Cooling water at 4 bar must pass from a pump's motor to its gear end and on the way cool the casing, which runs near 100 °C. With the first elbow fitting's corner as origin, the second elbow's corner is at (−311, 14, −18) mm; both take 8 mm tube, can be swivelled about y, stop the tube 10 from the corner and need 24 of straight tube. Between them the part beds in a straight groove 8 wide along x at y = 30, z = −32, from x = −246 to −92, and it must pass outside two plates whose sides stand at y = 22 beside it, from x = −302 to −274, where the plate's lower edge at z = −28 is rounded by 12, and from −64 to −36; 1,000 a year, with a bore of at least 5.

One continuous tube avoids joints under the hot casing, so the link is bent from annealed 304 tube, 8 x 1. The bore stays at 6, and 4 bar stresses the wall by only about 1 MPa.

All four bends have a radius of 16, two diameters, so one bending tool makes them.

- **First leg:** it slopes down to (−59, 0, −24), which keeps it outside the first plate, then turns in to the groove.
- **Groove run:** the bend points at x = −83 and −253 leave just over 155 straight, for a groove of 154.
- **Last leg:** it comes out to y = 14 at the second plate and clears it by about 4. The elbow's nut, 14 across flats, lies beside this plate too: its corners clear the rounded edge by less than 1, so the casting must not stand proud there. The corner at (−271, 14, −24) leaves 24 straight for the fitting.

Both end legs lie square to y, so the elbows need only be swivelled to meet them.

The part in build123d (millimetres):

```python
"""Water link."""

import math
from build123d import *

SIDES = (-1, 1)
PUMP_Y = 10
PUMP_Z = 132
STAGE_WIDTHS, PARTITIONS, END_WALL = (70, 32, 18, 12, 10), (16, 14, 14, 14), 10  # the first stage sweeps 2,000 L/min, the last 286
CASING_X1 = 110
CASING_L = sum(STAGE_WIDTHS) + sum(PARTITIONS) + END_WALL
CASING_X0 = CASING_X1 - CASING_L
CASING_H = 56
PLATE_T = 28
GEAR_FACE, MOTOR_FACE = CASING_X0 - PLATE_T, CASING_X1 + PLATE_T
GEAR_FLANGE_T = 18
SUMP_TUBE_DROP = 46
JACKET_AT = 36
WATER_D = 8
TUBE_WALL = 1
TUBE_STOP = 10  # from a fitting's corner, or a straight one's port face, to the tube's end
COOLER_TUBE_Y = 76
COOLER_TUBE_Z = PUMP_Z - CASING_H - WATER_D / 2
WATER_Y = -96
UNION_Y = 92
JACKET_PORT = 28
FRONT_Y = PUMP_Y - UNION_Y
REAR_Y = PUMP_Y + UNION_Y
JACKET_X = MOTOR_FACE + JACKET_AT
SUMP_X = GEAR_FACE - GEAR_FLANGE_T / 2
SUMP_Z = PUMP_Z - SUMP_TUBE_DROP
COOLER_RUN = (-79, 91)
SUMP_BEND_X = -97
SUMP_BEND_Z = 80
JACKET_HALF = [(WATER_Y - PUMP_Y, JACKET_PORT), (-66, JACKET_PORT), (-43, 45), (48, 45), (75, 18)]
JACKET = [(JACKET_X, PUMP_Y + u, PUMP_Z + s * v) for s in (1, -1) for u, v in JACKET_HALF[::s]]
SUMP_TUBE = [(SUMP_X, y, SUMP_Z) for y in (FRONT_Y, REAR_Y)]
FRONT_RUN, REAR_RUN = [[(x, PUMP_Y + s * COOLER_TUBE_Y, COOLER_TUBE_Z) for x in COOLER_RUN[::s]] for s in SIDES]
WATER_LINK = [JACKET[-1], (115, WATER_Y, 80), *FRONT_RUN, (SUMP_BEND_X, FRONT_Y, SUMP_BEND_Z), SUMP_TUBE[0]]


def heading(line):
    """The way in which a line leaves its first fitting."""
    return (Vector(line[1]) - Vector(line[0])).normalized()


def centre_line(line, radius, origin):
    """A line's path from tube stop to tube stop, with its corners bent."""
    points = [Vector(p) - Vector(origin) for p in line]
    points[0] += heading(line) * TUBE_STOP
    points[-1] += heading(line[::-1]) * TUBE_STOP
    with BuildLine() as path:
        last = points[0]
        for before, corner, after in zip(points, points[1:], points[2:]):
            come, go = (corner - before).normalized(), (after - corner).normalized()
            lead = radius * math.tan(math.radians(come.get_angle(go)) / 2)
            if (corner - last).length > lead + 0.01:
                Line(last, corner - come * lead)
            last = corner + go * lead
            TangentArc(corner - come * lead, last, tangent=come)
        Line(last, points[-1])
    return path.wire(), Plane(points[0], z_dir=heading(line))


line = WATER_LINK
d = WATER_D
radius = 2 * WATER_D
wall = TUBE_WALL

path, start = centre_line(line, radius, line[0])
with BuildPart() as part:
    with BuildSketch(start):
        Circle(d / 2)
        if wall < d / 2:
            Circle(d / 2 - wall, mode=Mode.SUBTRACT)
    sweep(path=path)

result = part.part
```
